Please design the ring that stands between the drag stages and the first bladed stator of our vacuum pump. It sets their distance and stops backing gas, at up to 5 mbar, from creeping up behind the stator stack.

Its seating face is z = 0. Below, it rests on a ring 150 to 156.9 mm across, whose step stands 3 mm high and must centre it. At z 15.5 it carries a stator of 0.5 mm sheet, 156.9 mm across. The next ring clamps that sheet, and its skirt, 157 mm in bore, reaches down to z 13.5 and must be centred too.

Outside is the housing's 160 mm bore, sealed by a 155 × 3 mm O-ring. Inside, blades 148 mm across need 1 mm all round. A squeezed rubber ring presses the stack together. It lives in vacuum and carries heat to the housing. 1,500 a year.

Everything here is round and the walls are thin, so the ring is turned, in 6061-T6, which conducts the stators' heat outward and matches an aluminium housing as it warms.

The bore is 150 mm, for the 1 mm round the blades. A skirt of 157 mm bore hangs 2.5 mm over the step below. It ends 0.5 mm short of that step's foot, so the flat face at z = 0 always seats first. On top, a step 156.9 mm across and 3 mm high centres the next skirt, again with room under it.

The outside is 159.8 mm, an easy slide into the housing. The O-ring groove is 4 mm wide, centred at z 6, clear of skirt and step. It squeezes the 3 mm cord to 2.25 mm, a quarter, and leaves 2.75 mm of wall behind it.

CAD program (CadQuery, mm):

```python
"""Bottom spacer."""

import cadquery as cq

WIDE_PLAY = 0.05
LEAD = 0.5  # lead-in chamfers
BIG_DEPTH = 2.25
BIG_W = 4
INLET_R = 75
STACK_R = 80  # bore that centres the stators
RIM_R = STACK_R - 0.1
SKIRT_R, SKIRT_H, NEST_H = 78.5, 2.5, 3  # each spacer's skirt closes round the ring below, and round the stator sheet where one lies between
NEST_R = SKIRT_R - WIDE_PLAY
LIP_R, LIP_H, BYPASS_Z = 76.2, 1.7, 6  # the top spacer keeps the stack ring; the bottom one seals the gap behind the stack
SPACERS = {"bottom": 15.5, "short": 11, "middle": 15.5, "tall": 19.5, "top": 6}  # heights


def turned(points):
    """The half section through (r, z) points, revolved about the z axis."""
    return cq.Workplane("XZ").polyline(points).close().revolve(360, (0, 0), (0, 1))


def grooved(r, root, spans):
    return [p for z0, z1 in spans for p in ((r, z0), (root, z0), (root, z1), (r, z1))]


SKIRT = [(SKIRT_R + LEAD, -SKIRT_H), (SKIRT_R, LEAD - SKIRT_H), (SKIRT_R, 0), (INLET_R, 0)]
BYPASS_GROOVE = [(BYPASS_Z - BIG_W / 2, BYPASS_Z + BIG_W / 2)]


def spacer_spigot(kind):
    """Radius, foot and top of the step that centres the next spacer, or the stack ring."""
    height = SPACERS[kind]
    return (LIP_R, height, height + LIP_H) if kind == "top" else (NEST_R, height - NEST_H, height)


kind = "bottom"

r, foot, top = spacer_spigot(kind)
spacer = turned([*SKIRT[::-1], (RIM_R, -SKIRT_H), (RIM_R, foot), (r, foot), (r, top), (INLET_R, top)])
if kind == "bottom":
    spacer = spacer.cut(turned(grooved(STACK_R, STACK_R - BIG_DEPTH, BYPASS_GROOVE)))

result = spacer
```
